Three of these gears in a row carry the drive of an in-die tapping unit from a 60-tooth gear to two tap spindles, and one design must serve all three places, so 36 are needed a year. All teeth are module 1.25; the 60-tooth gear stands 53.125 mm from the first idler, the idlers are 31.25 mm apart, and the last one drives gears of 27 and 18 teeth at 32.5 and 26.875 mm. Each idler turns in two ball bearings, 8 x 16 x 5 mm with inner rings 10.6 mm outside, whose facing sides are 14 mm apart at the floor and the roof of a greased cavity 36 mm across; the mating teeth lie 2 to 12 mm above the floor, the tooth force is 221 N, and rotation reverses every stroke at up to 1,530 rpm.

Two equal gears at 31.25 mm need 31.25/1.25 = 25 teeth each, and 25 teeth also suit the other centre distances. That is enough to avoid undercut at 20 degrees.

Shaft and teeth are one piece of 16MnCr5, turned, hobbed, case-hardened and ground. No key or press fit between them can then work loose as the drive reverses, and the teeth run true to the journals.

An idler is loaded on opposite sides, so its tooth forces add up to about 442 N, or 221 N a bearing. With the bearing's middle 2.5 mm from the shoulder, the 8 mm journal sees 32 x 221 x 2.5/(π x 8³) = 11 MPa. The teeth are 10 mm wide and see 221/(10 x 1.25 x 0.34) = 52 MPa at the root.

Shoulders of 10.4 mm touch only the inner rings. They stand 2 mm beyond the teeth on either side, which keeps the teeth off the cavity's floor and roof.

CAD program (build123d, mm):

```python
"""Idler."""

import math
from types import SimpleNamespace as Table
from build123d import *

def polar(radius, angle, at=(0, 0)):
    return at[0] + radius * math.cos(math.radians(angle)), at[1] + radius * math.sin(math.radians(angle))


JOURNAL_OVER = 0.005
GEAR_M = 1.25
GEAR_W = 10
GEAR_HUB = 2
BACKLASH = 0.1
IDLER_TEETH = 25
IDLER_BEARING = Table(bore=8, outer=16, width=5, ring=10.6, shoulder=10.4, relief=13)  # 688
CAVITY_H = GEAR_W + 2 * GEAR_HUB


def outline(points, radius=0, grow=0):
    """A polygon, grown all round; a third number at a corner is its own radius."""
    with BuildSketch(mode=Mode.PRIVATE) as sketch:
        Polygon(*[p[:2] for p in points], align=None)
        if grow:
            offset(amount=grow, kind=Kind.INTERSECTION)
        if radius:
            fillet(sketch.vertices(), radius)
        for x, y, r in (p for p in points if len(p) == 3):
            fillet(sketch.vertices().sort_by_distance((x, y, 0))[0], r)
    return sketch.sketch


def pad(sketch, z0, z1, mode=Mode.ADD):
    extrude(sketch.moved(Pos(0, 0, z0)), z1 - z0, dir=(0, 0, 1), mode=mode)


def turned(*profile, mode=Mode.ADD):
    """Revolves a profile of (diameter, z) that is closed along the axis."""
    points = [(0, profile[0][1]), *[(d / 2, z) for d, z in profile if d], (0, profile[-1][1])]
    revolve(Plane.XZ * outline(points), Axis.Z, mode=mode)


def rod(d, z0, z1, low=0, high=0):
    """The profile of one diameter, with a chamfer at either end."""
    return list(dict.fromkeys([(d - 2 * low, z0), (d, z0 + low), (d, z1 - high), (d - 2 * high, z1)]))


def gear_outline(teeth):
    """Involute teeth of 20 degrees, with a tooth on +x."""
    pitch_r = GEAR_M * teeth / 2
    base, root, tip = pitch_r * math.cos(math.radians(20)), pitch_r - 1.25 * GEAR_M, pitch_r + GEAR_M

    def involute(r):
        angle = math.acos(min(1, base / r))
        return math.tan(angle) - angle

    def flank(r, tooth, side):
        half = (math.pi * GEAR_M - BACKLASH) / 4 / pitch_r + involute(pitch_r) - involute(r)
        return polar(r, 360 * tooth / teeth + side * math.degrees(half))

    with BuildLine(mode=Mode.PRIVATE) as tooth:
        for side in (-1, 1):
            ThreePointArc(*[flank(r, 0, side) for r in (max(base, root), pitch_r, tip)])
            if base > root:
                Line(flank(root, 0, side), flank(base, 0, side))
        RadiusArc(flank(tip, 0, -1), flank(tip, 0, 1), -tip)
        RadiusArc(flank(root, 0, 1), flank(root, 1, -1), -root)
    return Face(Wire([edge.rotate(Axis.Z, 360 * k / teeth) for k in range(teeth) for edge in tooth.edges()]))


teeth = IDLER_TEETH
b = IDLER_BEARING

with BuildPart() as gear:
    turned(*rod(b.bore + JOURNAL_OVER, -b.width, 0, low=0.4), *rod(b.shoulder, 0, CAVITY_H),
           *rod(b.bore + JOURNAL_OVER, CAVITY_H, CAVITY_H + b.width, high=0.4))
    pad(gear_outline(teeth), GEAR_HUB, GEAR_HUB + GEAR_W)

result = gear.part
```
